Polished fibre tips scratch and collect dust, so each plug of our vacuum feedthrough gets a cover when no cable is on it. Two per unit makes 600 a year.

Datum is the plug's shoulder, plus outward. A ferrule 3.17 mm across stands out from it to +9.8, and nothing may touch its end. The shoulder itself is a flat ring, 4.6 mm outside, and can be pressed on. Round the ferrule sits a loose nut with a 1/4-36 UNS inside thread. When tightened, its mouth lies at +2.8. The cover is held by that nut and goes on and off by hand. Keep it inside +21.5.

One of the two ships on the vacuum end, so it must not shed particles or leave any film.

A cover that touches the vacuum end should be as clean as the plug, so it is turned from 304 bar and needs no mould.

The outside is 6.35 mm, the thread's own diameter, and the length is 15.9 mm, which leaves enough to hold beyond the nut. The blind bore is 3.3 mm wide and 10.5 mm deep before its drill cone. With the mouth pressed on the shoulder, the ferrule's end has 0.7 mm of air in front of it.

The thread is 2.6 mm long with a 0.45 mm lead-in. Behind it the cap tapers to a 4.5 mm neck between 3.4 and 4.6 mm. That gives the threading tool its run-out, and the nut's mouth at 2.8 mm is already past the last full thread, so the cap seats on the shoulder. The wall at the neck is still 0.6 mm.

The model, in CadQuery:

```python
"""Dust cap. Threaded mouth on z = 0, closed end up."""

from math import radians, tan
import cadquery as cq

DRILL_POINT = 118
THREAD_D = 6.35
CAP_L, CAP_THREAD_L, CAP_CHAMFER = 15.9, 2.6, 0.25
CAP_NECK_D, CAP_NECK_FROM, CAP_NECK_TO = 4.5, 3.4, 4.6
CAP_LEAD_IN = 0.45
CAP_BORE, CAP_BORE_L = 3.3, 10.5  # clears the ferrule


def point_length(d):
    """Length of the cone that a drill leaves."""
    return d / 2 / tan(radians(DRILL_POINT / 2))


def half_section(*corners):
    """Sketch to revolve about z: (diameter, z) corners, closed along the axis."""
    points = [(0, corners[0][1]), *[(d / 2, z) for d, z in corners], (0, corners[-1][1])]
    return cq.Workplane("XZ").polyline(list(dict.fromkeys(points))).close()


def rims(piece, d):
    """The circular edges of one diameter, from low to high."""
    return (
        piece.edges("%CIRCLE")
        .filter(lambda e: abs(2 * e.radius() - d) < 1e-3)
        .sort(lambda e: e.Center().z)
    )


cap = half_section(
    (THREAD_D, 0), (THREAD_D, CAP_THREAD_L), (CAP_NECK_D, CAP_NECK_FROM),
    (CAP_NECK_D, CAP_NECK_TO), (THREAD_D, CAP_NECK_TO), (THREAD_D, CAP_L),
).revolve(360, (0, 0, 0), (0, 1, 0))
cap = rims(cap, THREAD_D)[-2:].chamfer(CAP_CHAMFER)
cap = rims(cap, THREAD_D)[0].chamfer(CAP_LEAD_IN)

bore = half_section(
    (CAP_BORE, 0), (CAP_BORE, CAP_BORE_L), (0, CAP_BORE_L + point_length(CAP_BORE))
).revolve(360, (0, 0, 0), (0, 1, 0))

result = cap.cut(bore)
```
